This is the shell of a plug-in mains timer, which the fitter grips to unplug it. Datum: its rear edge (z = 0) and the knob's axis.

- Plug base: 36.7 x 46.7 mm. On each long side is a barb 9 mm wide, 0.7 mm proud, with its ledge at z = 2.35, and two tabs 4.1 mm wide, 1.5 high, at y = ±14.5, spanning 39.8 mm.
- Inside: a board 35.6 x 45.6 mm up to z = 51; parts on it to z = 53.5, but for the potentiometer's 7 mm bush on the knob's axis, to z = 54.3, and the range switch's sliders, to z = 54.6.
- Front: knob hub 7.2 mm; 3 mm lamps at (15.7, ±11.5); range switch 6.6 mm square at y = -19.1, worked by two 1 mm thick bars running to x = 14.6 with undersides at z = 54.75.
- A 1 mm face plate and a 1.1 mm scale disc lie under the knob, whose back is at z = 58.3. The disc must not turn; its key is 2.4 mm wide, at 150° from the X axis. Under the plate lie a voltage tag, 8 x 6.4 x 0.2 mm, at (10, 19.1) and the stub of the plate's gate at (-11, 0).
- Unplugging pull 60 N; 60 °C; V-0.
- Outside limit 45 x 60 mm. 100,000 a year.

The shell sees hands and mild heat but carries no live metal, so ABS V0 is enough and is cheaper than a glass-filled grade. It is injection moulded, 40 x 50 x 58 mm with 1.5 mm walls. Inside and outside lean the same way by 0.5°, so the walls stay even.

At the rear, two slots 9.6 mm wide snap over the barbs and four notches stop on the tabs. The band behind each slot is 2.2 x 1.5 mm. With 30 N on it and both ends held, it sees 30 x 9.6 / 12 / 1.21 = 20 MPa, about half of what ABS bears.

The front has a recess 36.6 x 45.6 mm and 2.1 deep, just the height of plate and disc. A neck, 9.6 mm outside and 7.6 inside, passes the hub; a notch in it keys the disc. A channel 1.15 mm deep guides the range bars, on a floor 1 mm thick. Four small lugs stand at the rear edge.

CAD program (FreeCAD, mm):

```python
"""Case, with its rear edge at z = 0.

Sizes that end in _Z are heights above the socket's back, which lies 21 behind that edge.
"""

import math

import FreeCAD as App
import Part
from FreeCAD import Vector

DRAFT, SHUT_OFF = 0.5, 3
WALL = 1.5
PLAY = 0.15
BOSS_Z = 21
BARRIER_T = 1.2
CASE_W, CASE_H, CASE_L, CASE_R = 40, 50, 58, 1.3
RECESS_W, RECESS_H, RECESS_DEPTH = 36.6, 45.6, 2.1
LUG_PITCH, LUG_W, LUG_H, LUG_L = 8.8, 1.8, 1.6, 3.8
SLOT_W, SLOT_FROM, SLOT_H = 9.6, 2.2, 1.6
NOTCH_PITCH, NOTCH_W, NOTCH_H = 29, 4.4, 1.5
NECK_D, NECK_BORE, SCALE_KEY_W, SCALE_KEY_ANGLE = 9.6, 7.6, 2.4, 150
FRONT_Z = BOSS_Z + CASE_L
PLATE_T, PLATE_Z, PLATE_GATE = 1, FRONT_Z - RECESS_DEPTH, (-11, 0)
WINDOW_X = 10
WINDOW_Y = 19.1
LAMP_X = 15.7
LAMP_Y = 11.5
TAG_W = 8
TAG_H = 6.4
TAG_T = 0.2
SCALE_T = 1.1
BAR_T = 1
BAR_L = 13.7
CHANNEL_FLOOR = 1
BAR_Z = PLATE_Z - BAR_T - PLAY
GRID = 2.54
SWITCH_W = 6.6
SLIDER_TRAVEL = 1.8


def centred_box(width, height, length, x, y, z):
    """A box centred on x and y, that stands on z."""
    return Part.makeBox(width, height, length, Vector(x - width / 2, y - height / 2, z))


def extrude_drafted(width, height, radius, amount, angle=DRAFT):
    """Extrudes a rounded rectangle along Z, with sides that lean in as they leave it."""
    lean = amount * math.tan(math.radians(angle))
    x, y = width / 2, height / 2
    cx, cy = x - radius, y - radius
    across = Part.Face(Part.makePolygon([
        Vector(-x, -cy, 0),
        Vector(x, -cy, 0),
        Vector(x - lean, -cy, amount),
        Vector(lean - x, -cy, amount),
        Vector(-x, -cy, 0),
    ])).extrude(Vector(0, 2 * cy, 0))
    along = Part.Face(Part.makePolygon([
        Vector(-cx, -y, 0),
        Vector(-cx, y, 0),
        Vector(-cx, y - lean, amount),
        Vector(-cx, lean - y, amount),
        Vector(-cx, -y, 0),
    ])).extrude(Vector(2 * cx, 0, 0))
    corners = []
    for px, py, turn in ((cx, cy, 0), (-cx, cy, 90), (-cx, -cy, 180), (cx, -cy, 270)):
        centre = Vector(px, py, 0)
        corner = Part.makeCone(radius, radius - lean, amount, centre, Vector(0, 0, 1), 90)
        corners.append(corner.rotated(centre, Vector(0, 0, 1), turn))
    return across.multiFuse([along] + corners).removeSplitter()


def fillet_top(shape, z, radius):
    return shape.makeFillet(radius, [e for e in shape.Edges if e.CenterOfMass.z > z - 0.01])


def case_room():
    room = extrude_drafted(CASE_W - 2 * WALL, CASE_H - 2 * WALL, 0.7, CASE_L - RECESS_DEPTH - WALL)
    # Floor of the range bars' channel
    channel_floor = Part.makeBox(
        BAR_L - 1,
        CASE_H / 2 - WINDOW_Y + GRID + BARRIER_T,
        WALL,
        Vector(SWITCH_W / 2, -CASE_H / 2, BAR_Z - BOSS_Z - CHANNEL_FLOOR),
    )
    return room.cut(channel_floor)


def case_openings():
    """The snap slot and the two notches in each side."""
    slot = centred_box(2 * CASE_W, SLOT_W, SLOT_H, 0, 0, SLOT_FROM)
    notches = [centred_box(2 * CASE_W, NOTCH_W, NOTCH_H, 0, y, 0) for y in (-NOTCH_PITCH / 2, NOTCH_PITCH / 2)]
    return [slot] + notches


face = CASE_L - RECESS_DEPTH
lug = fillet_top(extrude_drafted(LUG_W, 2 * LUG_H, 0.85, LUG_L, SHUT_OFF), LUG_L, 0.6)
lugs = [
    lug.translated(Vector(x, y, 0))
    for x in (-LUG_PITCH / 2, LUG_PITCH / 2)
    for y in (-CASE_H / 2, CASE_H / 2)
]
case = fillet_top(extrude_drafted(CASE_W, CASE_H, CASE_R, CASE_L), CASE_L, 0.4)
case = case.multiFuse(lugs).removeSplitter()
case = case.cut(case_room())
for opening in case_openings():
    case = case.cut(opening)

# Recess of the face plate, with the neck that keys the scale
case = case.cut(centred_box(RECESS_W, RECESS_H, RECESS_DEPTH, 0, 0, face))
neck = Part.makeCylinder(NECK_D / 2, PLATE_T + SCALE_T, Vector(0, 0, face))
key = centred_box(4, SCALE_KEY_W + 0.2, PLATE_T + SCALE_T, NECK_D / 2, 0, face)
neck = neck.cut(key.rotated(Vector(0, 0, 0), Vector(0, 0, 1), SCALE_KEY_ANGLE))
case = case.fuse(neck).removeSplitter()

# Openings for hub, lamps and sliders, channel of the range bars, seats for the tag and the face plate's gate
depth = WALL + RECESS_DEPTH
channel_w = BAR_L + SLIDER_TRAVEL / 2 + 0.4
channel_depth = PLATE_Z - BAR_Z
for opening in (
    Part.makeCylinder(NECK_BORE / 2, depth, Vector(0, 0, face - WALL)),
    Part.makeCylinder(1.75, depth, Vector(LAMP_X, LAMP_Y, face - WALL)),
    Part.makeCylinder(1.75, depth, Vector(LAMP_X, -LAMP_Y, face - WALL)),
    centred_box(SWITCH_W, 2 * GRID + 0.2, depth, 0, -WINDOW_Y, face - WALL),
    centred_box(channel_w, 2 * GRID + 0.2, channel_depth, channel_w / 2, -WINDOW_Y, face - channel_depth),
    centred_box(TAG_W + 0.4, TAG_H + 0.4, 2 * TAG_T, WINDOW_X, WINDOW_Y, face - 2 * TAG_T),
    Part.makeCylinder(1.5, 0.5, Vector(PLATE_GATE[0], PLATE_GATE[1], face - 0.5)),
):
    case = case.cut(opening)

result = case.removeSplitter()
Part.show(result)
```
